- Wiping lip behind the brush roller of a floor robot. It stops grit from passing under and guides it up toward the suction port.
- Datum: floor level z 0; y rearward from the wheel axle; x from the robot's middle; mm.
- Carrier: a light frame with a flat seat at z 8, ending at y 37.5, between side arms at x −79.2 and 84.2.
- A clamping strip lies below, top at z 7, from y 27.2 to 37.1. Its four collars, 4.5 across, reach the seat at x −73, −23, 28 and 78, y 32.5.
- Roller: R20.5 about y 7, z 19.5.
- A fixed wall stands at y 37.9, from z 7.6 up; dust must not fall between it and the carrier.
- The carrier swings about y −12.2, z 9.8: 2.5° down, 4° up.
- Constant rubbing on tiles, wood and carpet; 50,000 a year.

Rubbing on every floor calls for natural rubber, which resists wear and stays supple. It is compression moulded as one strip 163 mm long.

The rear part is flat and 1.15 mm thick. The clamping gap is 1 mm, so the rubber is squeezed by 13%, and the collars stop the screws from crushing it further. Holes of 4.8 mm pass over the collars and locate the strip.

From the seat the lip slopes forward and down to the floor at y 22. It is 1.1 to 1.3 mm thick and ends in a foot 1 mm wide. The slope leads grit upward, and the thin lip yields at joints. Pushed back, it stands steeper and lifts the light carrier by up to 1.3 mm, of the 2.4 mm that the foot can rise.

The lip clears the roller by about 1.8 mm at rest. With the carrier 4° up, about 0.6 mm remains.

The rear edge runs 0.35 mm past the carrier, to within 0.05 mm of the wall, which closes the gap to dust at rest and as the carrier rises.

It doesn't when the carrier sinks. The edge overlaps the wall's foot by only 0.4 mm and drops below it at 0.5° down, for which 0.3 mm of wear on the lip is enough; at 2.5° down it hangs 1.8 mm below. The 0.4 mm between carrier and wall leaves no room for an upturned edge on the strip, so the wall's designer is asked to carry the wall down by 2.1 mm, from z 7.6 to z 5.5. At full drop the edge then still overlaps it by 0.3 mm, with 0.2 mm between them. The strip fits the longer wall without a change of its own.

The part in build123d (millimetres):

```python
"""Scraper. A rubber lip that runs along the floor behind the roller; its rear edge runs along the fixed wall behind the carrier."""

import math
from build123d import *

DRAFT = 0.6
MOUTH = (-81, 86, -11, 22)
SCRAPER_SCREW_X, SCRAPER_SCREW_Y = (-73, -23, 28, 78), 32.5
FLOAT_Y, FLOAT_ARM, FLOAT_Z = (-14.4, 37.5), 1.5, 8  # the carrier: its ends in y, the width of its side arms, and the height of its seat
ALONG_X = Plane.YZ  # sketches in (y, z), heights along +x


def outline(*points):
    """A closed outline; a third number rounds that corner."""
    face = Face(Wire.make_polygon([(p[0], p[1], 0) for p in points]))
    for x, y, radius in (p for p in points if len(p) > 2):
        face = face.fillet_2d(radius, [face.vertices().sort_by_distance((x, y, 0))[0]])
    return face if face.normal_at().Z > 0 else -face


def disc(radius, at=(0, 0)):
    return Face(Wire.make_circle(radius, Plane((at[0], at[1], 0))))


def drafted(sketches, z0, z1, draft=DRAFT, on=Plane.XY):
    """Extrusions from z0 to z1. The sketch holds at z0, and the sides lean in toward z1 by the draft."""
    solids, way = [], math.copysign(1, z1 - z0)
    for face in (f for s in (sketches if isinstance(sketches, list) else [sketches]) for f in s.faces()):
        solid = Solid.extrude(face.moved(Location((0, 0, z0))), (0, 0, z1 - z0))
        if draft:
            solid = solid.draft([f for f in solid.faces() if abs(f.normal_at().Z) < 0.5], Plane((0, 0, z0), z_dir=(0, 0, way)), draft)
        solids.append(solid.moved(on.location))
    return solids


def pad(sketches, z0, z1, draft=DRAFT, on=Plane.XY):
    add(drafted(sketches, z0, z1, draft, on))


def pocket(sketches, z0, z1, draft=DRAFT, on=Plane.XY):
    add(drafted(sketches, z0, z1, draft, on), mode=Mode.SUBTRACT)


def discs(diameter, places):
    return [disc(diameter / 2, p) for p in places]


x0, x1, _, y = MOUTH
side = outline((y - 0.6, 0), (y + 0.4, 0), (26.8, 6.85), (FLOAT_Y[1] + 0.35, 6.85), (FLOAT_Y[1] + 0.35, FLOAT_Z), (26.2, FLOAT_Z), (y - 0.6, 0.9))
with BuildPart() as scraper:
    pad(side, x0 + FLOAT_ARM + 0.4, x1 - FLOAT_ARM - 0.4, 0, ALONG_X)
    pocket(discs(4.8, [(x, SCRAPER_SCREW_Y) for x in SCRAPER_SCREW_X]), 6, 9, 0)

result = scraper.part
```
